A mower's deck slides up and down on an upright 35 mm post at each side, and each post's two guides need a holder on the frame rail. The datum is the post's axis at the height of the rail's centre. The rail's inner face is 74 mm outboard and 60 mm high, with M10 screws at rail centre height, 28 mm behind and 72 mm ahead of the post on both sides of the machine. The upper guide seats 55 mm above, with a 52 mm spigot; the lower seats against a face 95 mm below. Each has an 82 mm flange with four M6 screws on a 67 mm circle. If the lowered deck meets a stump, the post presses fore or aft with 7.4 kN at 125 mm below and 5.0 kN the other way at 57 mm above. Outdoors; 400 a year.

Two level seats 150 mm apart and an upright face on the rail make a channel. It is laser-cut from 10 mm S355 and folded twice, with a 20 mm inside radius.

The legs are 150 mm long and reach 145 mm from the rail, past the guides' flanges. The stump's 7.4 kN acts 35 mm below the middle of the lower leg's sheet and twists it: 259 N m / 5.0 cm³ = 52 MPa in shear, which S355 carries. The 53 mm holes clear the upper guide's spigot, and the M6 threads are tapped in the plate.

The screws lie 20 mm above the channel's middle. I repeat the pair 20 mm below it, so one part, turned over, fits the other side.

The web sets the sheet's thickness. Below the rail, the stump's 7.4 kN acts 69 mm to the side of the web's sheet and twists it: 511 N m / 5.0 cm³ = 102 MPa in shear, and S355 yields at about 205 MPa. A 6 mm sheet would yield, at 525 N m / 1.8 cm³ = 292 MPa.

The legs are flat to 44 mm from the post's axis, and the guides' flanges reach 41 mm, so they seat flat. The M6 hole next to the web starts 7.5 mm from the bend, which would pull it out of shape, so in both legs it is drilled and tapped after folding. I ask the rail's designer for M10 x 90 screws: rail, sheet and lock nut take 82 mm.

The screws are the weak point. The stump tilts the bracket with 1.2 kN m, or 12 kN on each of two screws 100 mm apart. They hold, but the bracket can slip by the play in its holes.

The part in FreeCAD (millimetres):

```python
"""Guide bracket."""

import FreeCAD as App
import Part
from FreeCAD import Vector
from math import cos, radians, sin

SIDES = (-1, 1)  # below and above the channel's middle
HEAVY = 10
CLEAR = {3: 3.4, 4: 4.5, 5: 5.5, 6: 6.6, 8: 9, 10: 11, 12: 13, 16: 17, 20: 21}  # clearance holes
RAIL = 60
RAIL_Y = 505
RAIL_Z = 525
RAIL_IN = RAIL_Y - RAIL / 2
POST_Y = 401
GUIDE_D = 52
GUIDE_PCD = 67
BRACKET_X, BRACKET_BOLT_X, BRACKET_TIP, BRACKET_TOP, BRACKET_H, BRACKET_BEND = (-55, 95), (-28, 72), 330, 580, 150, 20


def polar(r, angle, centre=(0, 0)):
    return centre[0] + r * cos(radians(angle)), centre[1] + r * sin(radians(angle))


def ring_of(pcd, first=45):
    return [polar(pcd / 2, first + 90 * k) for k in range(4)]


def folded(x, tip, back, half, t, radius):
    """The section at x of a channel of sheet t thick, bent to that inside radius and open towards the tip."""
    y, z = back - t - radius, half - t - radius

    def bend(r, first, side):
        return [Vector(x, *polar(r, first - 45 * k, (y, side * z))) for k in range(3)]

    top, bottom = bend(radius + t, 90, 1), bend(radius + t, 0, -1)
    inner_top, inner_bottom = bend(radius, 90, 1), bend(radius, 0, -1)
    ends = [Vector(x, tip, h) for h in (half, -half, t - half, half - t)]
    edges = [
        Part.LineSegment(ends[0], top[0]),
        Part.Arc(*top),
        Part.LineSegment(top[2], bottom[0]),
        Part.Arc(*bottom),
        Part.LineSegment(bottom[2], ends[1]),
        Part.LineSegment(ends[1], ends[2]),
        Part.LineSegment(ends[2], inner_bottom[2]),
        Part.Arc(*inner_bottom[::-1]),
        Part.LineSegment(inner_bottom[0], inner_top[2]),
        Part.Arc(*inner_top[::-1]),
        Part.LineSegment(inner_top[0], ends[3]),
        Part.LineSegment(ends[3], ends[0]),
    ]
    return Part.Face(Part.Wire([e.toShape() for e in edges]))


def holes(points, axis, d, depth=2000):
    """Cutters for holes along an axis, so deep on each side of their points."""
    return [Part.makeCylinder(d / 2, 2 * depth, p - axis * depth, axis) for p in points]


def make_guide_bracket():
    """A channel on the rail's inner face, drawn about the post for the left side; z = 0 is the channel's middle, 20 below the rail's centre. It is turned over for the right side."""
    back, tip, half = RAIL_IN - POST_Y, BRACKET_TIP - POST_Y, BRACKET_H / 2
    bolt_z = RAIL_Z - BRACKET_TOP + half
    section = folded(BRACKET_X[0], tip, back, half, HEAVY, BRACKET_BEND)
    bracket = section.extrude(Vector(BRACKET_X[1] - BRACKET_X[0], 0, 0))
    corners = [e for e in bracket.Edges if abs(e.CenterOfMass.y - tip) < 1e-3 and abs(e.Length - HEAVY) < 1e-3]
    bracket = bracket.makeFillet(14, corners)
    cutters = holes([Vector(0, 0, 0)], Vector(0, 0, 1), GUIDE_D + 1)
    cutters += holes([Vector(x, y, 0) for x, y in ring_of(GUIDE_PCD, 0)], Vector(0, 0, 1), 6)  # M6; the one next to the web is drilled and tapped after folding
    cutters += holes([Vector(x, back, s * bolt_z) for x in BRACKET_BOLT_X for s in SIDES], Vector(0, 1, 0), CLEAR[10], 20)
    for cutter in cutters:
        bracket = bracket.cut(cutter)
    return bracket


result = make_guide_bracket()
Part.show(result)
```
